- A crossed roller bearing is filled through a radial hole in its outer race. This part closes the hole and completes the raceway there.
- Datum: the bearing's axis, at the height of the hole's centre.
- Hole: 8 mm, from the race's bore at 25.5 mm radius to its outside at 35 mm.
- Raceway: 90° groove for 5 mm rollers on a 50 mm circle, with a relief 0.9 mm wide down to 28.73 mm radius. Rollers must cross without a step.
- The race reaches 10 mm below the datum and 7.5 mm above. Its upper face is later covered by a steel ring.
- The race slides into a housing, so nothing may stand out past 35 mm.
- Load: about 1.4 kN outward, an estimate at full tilting moment.
- Grease must stay in; repairs must be able to open the hole.
- Quantity: 2,000 a year.

A step under the rollers is the main risk, so the plug is ground to 7.995 mm, a push fit in its own hole, and its groove is ground flush with the race's. It is turned from 100Cr6 like any raceway, with a smear of sealant on fitting.

A 2 mm dowel across the plug holds it: 1,400 / (2 × 3.14) = 223 MPa in double shear. The plug ends at 34.6 mm radius, 0.4 mm inside the race. With the pin at 31.6 mm, 2 mm of steel remains to the end and 1.9 mm to the groove's relief.

Only the groove is hardened. The steel at the pin stays soft, so the hole can be drilled and reamed through race and plug together, which lines it up. Below the pin the race's hole is left at 1.8 mm, which stops the pin and lets a drift through to drive it out; the covering ring keeps it in from above.

With the pin out, a plug with a smooth end would still sit in its sealant, 0.4 mm below the surface, with nothing to pull on. So this one has an M3 thread in the middle of its outer end, through the 2 mm of steel into the pin hole, and a screw can draw it out. The rollers' load doesn't pass through that steel. The thread stops at the pin's axis, which leaves whole the half of the hole that presses on the pin. It is cut after the pin hole, whose drill it would lead astray, and the burrs are reamed out.

The part in OpenSCAD (millimetres):

```openscad
// Loading plug. Its origin is on the unit's axis: the inner end is ground flush with the outer race's groove

$fn = 96;
eps = 0.01;

edge = 0.3;  // chamfers and lead-ins
roller_d = 5;
roller_circle = 50;
roller_preload = 0.006;  // the grooves are this much tighter than a roller, set by the rollers' size group
race_gap = 1;  // between the lands of the two races
relief_width = 0.9;  // past the apex of each groove
relief_depth = 0.2;
plug_d = 8;
plug_end = 34.6;
plug_play = 0.005;  // ground to a push fit in its own race, so that the pin draws it back to where its groove was ground
plug_pin_d = 2;
plug_pin_x = plug_end - 1.5 * plug_pin_d;  // leaves 2 of steel to the plug's end and 1.9 to its groove
pull_thread = 3;  // M3, for a screw that draws the plug out of its sealant
pull_sink = 3.2;
groove_apex = (roller_d - roller_preload) / sqrt(2);  // from the roller's centre
groove_mouth = groove_apex - race_gap / 2;  // half its width at the lands
land = (roller_circle + race_gap) / 2;

// Bore of the outer race, with its 90 degree groove and relief
module raceway() {
    half = relief_width / 2;
    apex = roller_circle / 2 + groove_apex;
    rotate_extrude($fn = 360)
        polygon([
            [0, -plug_d],
            [land, -plug_d],
            [land, -groove_mouth],
            [apex - half, -half],
            [apex + relief_depth, -half],
            [apex + relief_depth, half],
            [apex - half, half],
            [land, groove_mouth],
            [land, plug_d],
            [0, plug_d]
        ]);
}

module blank() {
    r = (plug_d - plug_play) / 2;
    rotate([0, 90, 0])
        rotate_extrude()
            polygon([
                [0, 0],
                [r, 0],
                [r, plug_end - edge],
                [r - edge, plug_end],
                [0, plug_end]
            ]);
}

module pull_hole() {
    depth = plug_end - plug_pin_x;
    translate([plug_end, 0, 0])
        rotate([0, 90, 0]) {
            translate([0, 0, -depth])
                cylinder(d = pull_thread, h = depth + eps);
            // 90 degree countersink
            translate([0, 0, -pull_sink / 2])
                cylinder(r1 = 0, r2 = pull_sink / 2 + eps, h = pull_sink / 2 + eps);
        }
}

difference() {
    blank();
    raceway();
    // Reamed H7, a close fit on the m6 pin
    translate([plug_pin_x, 0, 0])
        cylinder(d = plug_pin_d, h = 2 * plug_d, center = true);
    // The pulling thread stops at the pin's axis: the half of the pin hole beyond takes the rollers' load
    pull_hole();
}
```
